- Side post of a folding backrest; two per seat, 120,000 a year. Datum: the hinge axis, with the seat open.
- Hinge: two 12 mm bushes enter from the sides. The cheeks are 26 mm apart, and a friction spring 25 mm across and the bush's flange take 2 mm on each side.
- Below the axis: the rail's top is at 63 mm. At 42 mm a rubber-like buffer stands inside on the rear wall, held by a 4.8 mm stem, and its 13 mm body points out forward.
- Above: a cloth back slides on, from 34 to about 303 mm up. One M4 rivet nut, 6 mm across, holds it at the rear, 56 mm up.
- The back reclines 6.5 degrees. Folded forward 96.5 degrees it lies level on the seat, 15 mm below the axis.
- Loads at 170 mm up: 200 N rearward and 510 N inward.
- Outdoors; painted.

The hinge leaves 22 mm between its springs, so the post is 22 mm square tube, 1.2 mm thick, in S355 steel. The worst section is at the bush holes, which pierce the side walls just where the inward pull needs them: 510 x 170 / 334 = 260 MPa, plus about 50 from the lean. That is 310 against a yield of 355, a thin margin.

One bend of 6.5 degrees, 26 mm above the axis, reclines the back while the tail hangs straight. At 110 mm radius it begins 19.8 mm up, clear of the friction springs.

The tail reaches 56 mm down. That leaves 7 mm above the rail for an end plug and the swing.

After bending, the holes are drilled in a jig: 12.4 mm for the bushes, with room for paint; 14 mm in front, so that the buffer can bulge; 5 mm behind for its stem; and a countersunk 6.2 mm hole for the rivet nut, which sits flush under the cloth.

CAD program (CadQuery, mm):

```python
"""Upright."""

import math

import cadquery as cq

TUBE, TUBE_R = 22, 2  # square tube of rails and uprights
WALL = 1.2
BUSH_HOLE = 12.4
TAIL, BEND_UP, BEND_R, RECLINE, UPRIGHT_L = 56, 26, 110, 6.5, 274.5
SPRING_DROP = 42
STEM_HOLE = 5
NOSE_HOLE = 14
BACK_SCREW_UP = 30
NUT_HOLE = 6.2
NUT_HEAD = 7
UPPER = cq.Location((0, 0, BEND_UP), (-RECLINE, 0, 0))


def square_bar(path, size=TUBE, radius=TUBE_R):
    section = cq.Sketch().rect(size, size).vertices().fillet(radius)
    return cq.Workplane("XY", origin=(0, 0, -TAIL)).placeSketch(section).sweep(path)


lean = math.radians(RECLINE)
bend = BEND_R * math.tan(lean / 2)  # from the corner to either end of the bend
path = (
    cq.Workplane("YZ")
    .moveTo(0, -TAIL)
    .lineTo(0, BEND_UP - bend)
    .tangentArcPoint((bend * math.sin(lean), BEND_UP + bend * math.cos(lean)), relative=False)
    .lineTo(UPRIGHT_L * math.sin(lean), BEND_UP + UPRIGHT_L * math.cos(lean))
    .wire()
)

upright = square_bar(path).cut(square_bar(path, TUBE - 2 * WALL, TUBE_R - WALL))
upright = upright.cut(cq.Workplane("YZ").circle(BUSH_HOLE / 2).extrude(TUBE, both=True))

spring = cq.Workplane("XZ", origin=(0, 0, -SPRING_DROP))
upright = upright.cut(spring.circle(NOSE_HOLE / 2).extrude(TUBE))
upright = upright.cut(
    cq.Workplane("XZ", origin=(0, 0, -SPRING_DROP)).circle(STEM_HOLE / 2).extrude(-TUBE)
)

back = cq.Plane(UPPER * cq.Location((0, TUBE / 2, BACK_SCREW_UP), (-90, 0, 0)))
upright = upright.copyWorkplane(cq.Workplane(back)).cskHole(NUT_HOLE, NUT_HEAD, 90, TUBE / 2)

result = upright
```
